Two hinged halves clamp a pair of pipe flanges together on a beer tank, and this is the half that carries the bolt. Datum is the pipe's axis, midway between the flanges. They are 50.5 mm across with 2.85 mm rims and 20° backs, 1.35 mm apart when closed; the necks behind them are up to 39 mm. The hinge is an M5 screw 38 mm to one side, where the other half brings a central eye 6 mm wide and 13 mm across. On the opposite side, 41 mm out, an M6 x 35 hexagon bolt must stand fixed, unable to turn or drop out. A hand-tight knob puts 2 N m on it, about 1.7 kN. It gets wet and warm, up to 60 °C; 1,800 a year.

This half must wedge, hinge and hold a bolt, which one moulding can do. Nylon with 30% glass gives the stiffness a clamp needs.

Inside is a channel with 20° flanks that lie on both flange backs, so closing the halves presses the flanges together. It opens 42 mm wide, clearing the necks. About 4 mm of wall stands behind it. The half stops 2 mm short of the middle plane, leaving travel for tightening.

The bolt is moulded in, its 4 mm head sunk flush in the lug. The hexagon cannot turn, and 1.7 kN on the 58 mm² under the head is 29 MPa. The lug is cored from the split face on both sides of the bolt, leaving a 10 mm block round the shank, so that it doesn't sink.

Two eyes, 16 mm wide overall, leave a 6.5 mm slot for the 6 mm eye. The 5.3 mm hole lets the M5 screw turn freely.

CAD program (CadQuery, mm):

```python
"""Bolt jaw."""

from math import cos, radians, sin, tan
import cadquery as cq

FLANGE_R, FLANGE_RIM, FLANGE_BACK = 50.5 / 2, 2.85, 20
GASKET_T = 1.8
GASKET_SQUEEZE = 0.45
FACE_GAP = GASKET_T - GASKET_SQUEEZE
JAW_IN, JAW_OUT, JAW_W, JAW_TAPER, JAW_EDGE, JAW_GAP = 21, 33, 21, 14, 6, 2
CHANNEL_R = 29
HINGE_X, KNUCKLE_R, HINGE_W, TONGUE_W, HINGE_PLAY, HINGE_HOLE = -38, 6.5, 16, 6, 0.25, 5.3
BOLT_X = 41
LUG_END = 54
LUG_TOP = 15
LUG_W = 15
HEAD_SUNK = 4  # the bolt's head in its lug
LUG_WALL, HOLLOW_W, LUG_HOLLOW_X, BOLT_BOSS_R = 3, 6.8, 33.5, 5
BOLT_L = 35
DRAFT = 1


def slope(angle):
    return tan(radians(angle))


def flange_t(r):
    return FLANGE_RIM + (FLANGE_R - r) * slope(FLANGE_BACK)


def ring(points, edge):
    """A profile (r, z) with its outermost corners rounded, turned about Z."""
    section = cq.Sketch().polygon([*points, points[0]]).vertices(">X").fillet(edge)
    return cq.Workplane("XZ").placeSketch(section).revolve(360, (0, 0, 0), (0, 1, 0))


def rounded_block(start_x, end_x, width, radius, low, high):
    """A drafted block with round corners, from y = low up to y = high."""
    section = cq.Sketch().rect(width, end_x - start_x).vertices().fillet(radius)
    return (
        cq.Workplane("ZX", origin=((start_x + end_x) / 2, low, 0))
        .placeSketch(section)
        .extrude(high - low, taper=DRAFT)
    )


def jaw_channel():
    """The room inside the jaws: its flanks lie on the backs of both flanges."""
    mouth, root = (FACE_GAP / 2 + flange_t(r) for r in (JAW_IN, CHANNEL_R))
    return ring([(0, -JAW_W), (JAW_IN, -JAW_W), (JAW_IN, -mouth), (CHANNEL_R, -root),
                 (CHANNEL_R, root), (JAW_IN, mouth), (JAW_IN, JAW_W), (0, JAW_W)], 1)


def knuckle(low, high):
    """An eye between two heights, with a web up to the ring."""
    web_end = (KNUCKLE_R * cos(radians(140)), KNUCKLE_R * sin(radians(140)))
    section = (
        cq.Sketch()
        .circle(KNUCKLE_R)
        .polygon([(0, 0), (KNUCKLE_R, 0), (KNUCKLE_R, JAW_GAP), (2 * KNUCKLE_R, JAW_GAP),
                  (2 * KNUCKLE_R, LUG_TOP), web_end, (0, 0)])
        .clean()
    )
    drafted = (
        cq.Workplane("ZX", origin=(0, 0, (low + high) / 2))
        .rect(high - low, JAW_OUT)
        .extrude(JAW_IN, both=True, taper=DRAFT * 0.6)
    )
    eye = cq.Workplane("XY", origin=(0, 0, low)).placeSketch(section).extrude(high - low)
    return eye.intersect(drafted).translate((HINGE_X, 0, 0))


def lug_hollow(start_x=JAW_IN, end_x=LUG_HOLLOW_X, top=LUG_TOP - LUG_WALL):  # cores the lug out from the split face
    return rounded_block(start_x, end_x, HOLLOW_W, 1.5, 0, top)


def bolt_hollows():
    top = LUG_TOP - 2 * LUG_WALL
    return [lug_hollow(JAW_IN, BOLT_X - BOLT_BOSS_R, top), lug_hollow(BOLT_X + BOLT_BOSS_R, LUG_END - LUG_WALL, top)]


def jaw(knuckles, gaps):
    """A half ring with its lug; knuckles and the gaps for the other jaw's are (from z, to z)."""
    back = JAW_W / 2 - (JAW_OUT - JAW_IN) * slope(JAW_TAPER)
    upper = cq.Workplane("ZX", origin=(0, JAW_GAP, 0)).rect(4 * JAW_OUT, 4 * JAW_OUT).extrude(2 * JAW_OUT)
    half = ring([(JAW_IN, -JAW_W / 2), (JAW_OUT, -back), (JAW_OUT, back), (JAW_IN, JAW_W / 2)],
                JAW_EDGE).intersect(upper)
    lug = rounded_block(JAW_IN, LUG_END, LUG_W, 2, JAW_GAP, LUG_TOP)
    half = half.union(lug.faces(">Y").edges().fillet(1))
    for low, high in gaps:
        half = half.cut(
            cq.Workplane("XY", origin=(HINGE_X, 0, low)).circle(KNUCKLE_R + 2 * HINGE_PLAY).extrude(high - low)
        )
    for low, high in knuckles:
        half = half.union(knuckle(low, high))
    pin = cq.Workplane("XY", origin=(HINGE_X, 0, 0)).circle(HINGE_HOLE / 2).extrude(JAW_W / 2, both=True)
    return half.cut(pin).cut(jaw_channel()).cut(lug_hollow())


def make_clamp_bolt():  # ISO 4017 M6
    seat = cq.Workplane("XZ", origin=(BOLT_X, LUG_TOP - HEAD_SUNK, 0))
    head = seat.polygon(6, 10 / cos(radians(30))).extrude(-4)
    shank = cq.Workplane("XZ", origin=(BOLT_X, LUG_TOP - HEAD_SUNK, 0)).circle(3).extrude(BOLT_L)
    return head.union(shank)


slot, side = TONGUE_W / 2 + HINGE_PLAY, HINGE_W / 2
bolt_jaw = jaw([(-side, -slot), (slot, side)], [(-slot, slot)])
for hollow in bolt_hollows():
    bolt_jaw = bolt_jaw.cut(hollow)
bolt_jaw = bolt_jaw.cut(make_clamp_bolt())  # moulded round the bolt

result = bolt_jaw
```
